A riser board gets pushed sideways when a x16 card is plugged into its far face, with up to 94 N. We need a piece that backs the board there and ties a neighbouring arm to the cage's frame.

Sizes in mm, x from the board's middle, y from the cage's rear, z from the motherboard:
- Board's near face: x 0.8. The card socket behind it spans y 46 to 135 at z 17.5; another support stands at y 129.5.
- Arm: steel 1.0 thick, inner face x 3.8, z 14 to 24.2, ending at y 104.6.
- Frame tab: inner face x 11.1, countersunk hole for M2.5 at y 111.2, z 30.6.
- In between stands a drive socket: out to x 9.3, y 110 to 117.6, z 11.4 to 33.4.

The board should be free at rest and supported after 0.1 of movement. Quantity: 50,000 a year.

The arm and the tab lie 7.3 apart in x with a socket in the way, so the piece is a strip with one step. It is 1.0 galvanised steel from a progressive die, tumbled.

The long leg lies flat behind the arm and is spot welded to it, so the two sheets act together where the board pushes. Two bosses, at y 66 and 84, are embossed 1.9 high and end 0.1 from the board. They need no extra parts, and the third support covers the socket's far end.

At y 106 the strip turns outward, then runs on behind the frame's tab. Its inner face there is at x 10.1, 0.8 clear of the drive socket. It rises to z 33.6 to reach the screw, whose M2.5 thread sits in a collar 0.5 high, 1.5 of thread in all. The collar's end still clears the socket by 0.3.

The arm sets the place of the first bend. Its inner radius of 1.0 starts at y 104.8, 0.2 past the arm's end. If it started 1.0 nearer the rear, it would overlap the arm by 0.4 in x, and the leg couldn't lie flat for welding. The upright's edge beside the screw stands at y 107.8, in line with the end of the second bend, which leaves 1.65 to the collar. An edge set 1.0 back from the bend would leave 0.65, too little to draw the collar. So only the edge's foot is cut back, by a relief notch 1.0 wide and 1.0 high above the second bend, which keeps the sheet from tearing there.

The long leg also has an M3 collar at y 92 and a 3 mm hole at y 100.6.

The part in CadQuery (millimetres):

```python
"""Step bracket. Spot welded behind the arm, and screwed behind the frame's tab; its bosses back the board behind the x16 socket."""

import cadquery as cq

SHEET, BEND_R = 1.0, 1.0
R = BEND_R + SHEET
BOARD_T = 1.57
FACE = BOARD_T / 2
BACKING_D, BACKING_GAP = 2.2, 0.1  # the bosses stand close behind the board where a card is pushed in
SHORT_STANDOFF = 3
TAB_X = FACE + SHORT_STANDOFF  # the long leg's outer face, which lies on the arm
STEP_X, STEP_Y = 12.1, (106, 116.4)
STEP_SCREW = (111.2, 30.6)
COLLAR_H = 1.1
SMALL_COLLAR_H = 0.5
SIDE_HOLES = [(92, 19.8), (100.6, 18.6)]
STEP_BACKINGS = [(66, 19.5), (84, 19.5)]


def at_x(x):
    """Sketch plane in y and z that faces +x."""
    return cq.Workplane("YZ", origin=(x, 0, 0))


def collar(part, x, at, d=3, h=COLLAR_H):
    """Drawn and tapped collar that rises from a sheet's face."""
    place = at_x(x).center(*at)
    part = part.union(place.circle((d + SHEET) / 2).extrude(-h))
    return part.cut(place.circle(d / 2).extrude(max(h, SHEET), both=True))


def emboss(part, x, places, d, h):
    """Round bosses with walls at 45 degrees that rise from a sheet's face."""
    for at in places:
        boss = cq.Workplane(obj=cq.Solid.makeCone(d / 2 + h, d / 2, h, cq.Vector(x, *at), cq.Vector(-1, 0, 0)))
        part = part.union(boss).cut(boss.translate((SHEET, 0, 0)))
    return part


STEP_BOSS = (BACKING_D, TAB_X - SHEET - FACE - BACKING_GAP)

z0, z1, face_x, lap_y, riser_y = 14.2, 24.8, STEP_X - SHEET, 48, 105.8  # the first bend starts 0.2 past the arm's end
back_x = TAB_X - SHEET
bend_y = riser_y + SHEET - R

# lap, riser and both bends
step = (
    cq.Workplane("XY", origin=(0, 0, z0))
    .moveTo(back_x, lap_y)
    .lineTo(back_x, bend_y)
    .radiusArc((back_x + R, riser_y + SHEET), R)
    .lineTo(face_x - R, riser_y + SHEET)
    .radiusArc((face_x - SHEET, riser_y + R), -BEND_R)
    .lineTo(face_x, riser_y + R)
    .radiusArc((face_x - R, riser_y), R)
    .lineTo(back_x + R, riser_y)
    .radiusArc((TAB_X, bend_y), -BEND_R)
    .lineTo(TAB_X, lap_y)
    .close()
    .extrude(z1 - z0)
    .faces("<Y")
    .edges("|X")
    .fillet(2)
)
step = step.cut(at_x(TAB_X).center(*SIDE_HOLES[1]).circle(1.5).extrude(-SHEET))

# face that is screwed behind the frame's tab
tab = (
    at_x(face_x)
    .polyline([
        (riser_y + R, z0),
        (STEP_Y[1], z0),
        (STEP_Y[1], 33.6),
        (riser_y + R, 33.6),
    ])
    .close()
    .extrude(-SHEET)
    .edges("|X and >Y and <Z")
    .fillet(3)
    .edges("|X and >Z")
    .fillet(1)
    .cut(at_x(face_x).center(riser_y + R, z1 + 0.5).slot2D(2, 1).extrude(-SHEET))  # relief notch above the second bend
)
step = step.union(tab)

step = emboss(step, back_x, STEP_BACKINGS, *STEP_BOSS)
step = collar(step, back_x, SIDE_HOLES[0])
step = collar(step, face_x - SHEET, STEP_SCREW, 2.5, SMALL_COLLAR_H)

result = step
```
